Six wipers under a spinning disc herd loose 0.3 mm solder balls over a thin steel mask. Measured from the disc's axis, each wiper's long inner face stands 15 mm off, and the six are spaced at 60°. The disc is 100 mm across, flat underneath, and turns clockwise from above at 120 rpm. Its underside can be lowered to 10 mm above the mask. A suction nozzle beside it ends 9 mm below that underside and must never be the first to touch. The wipers must let no ball pass under them, and must not dent balls or foil. With 20 machines built, 120 are fitted each year.

Felt gives way under light pressure, so it closes on the foil without marking it or the balls. It is cut by laser from sheet as a plain block and bonded to the disc.

The height follows from the nozzle. At 13 mm the sweeper touches the mask while the nozzle is still 4 mm clear. With the disc at its lowest, the felt is pressed in by 3 mm and the nozzle keeps 1 mm.

The block is 38 mm long and 6 mm thick. It starts 2 mm behind the point nearest the axis and runs 36 mm past it, so its outer corner reaches √(36² + 21²) = 42 mm, inside the disc's 50 mm radius. As the disc turns clockwise, this long arm moves inward and pushes stray balls back to the middle. Between one sweeper's end and the next one's face about 2.8 mm stays free, so they can be bonded on one by one.

The part in FreeCAD (millimetres):

```python
"""Sweeper. The origin lies on the lower edge of the inner face, at the point nearest the disc's axis, which stands at y = -15.
x runs the way the disc turns, and z up to the disc."""

import FreeCAD as App
import Part
from FreeCAD import Vector

SWEEPER = (38, 6, 13)

piece = Part.makeBox(*SWEEPER, Vector(-2, 0, 0))

result = piece
Part.show(result)
```
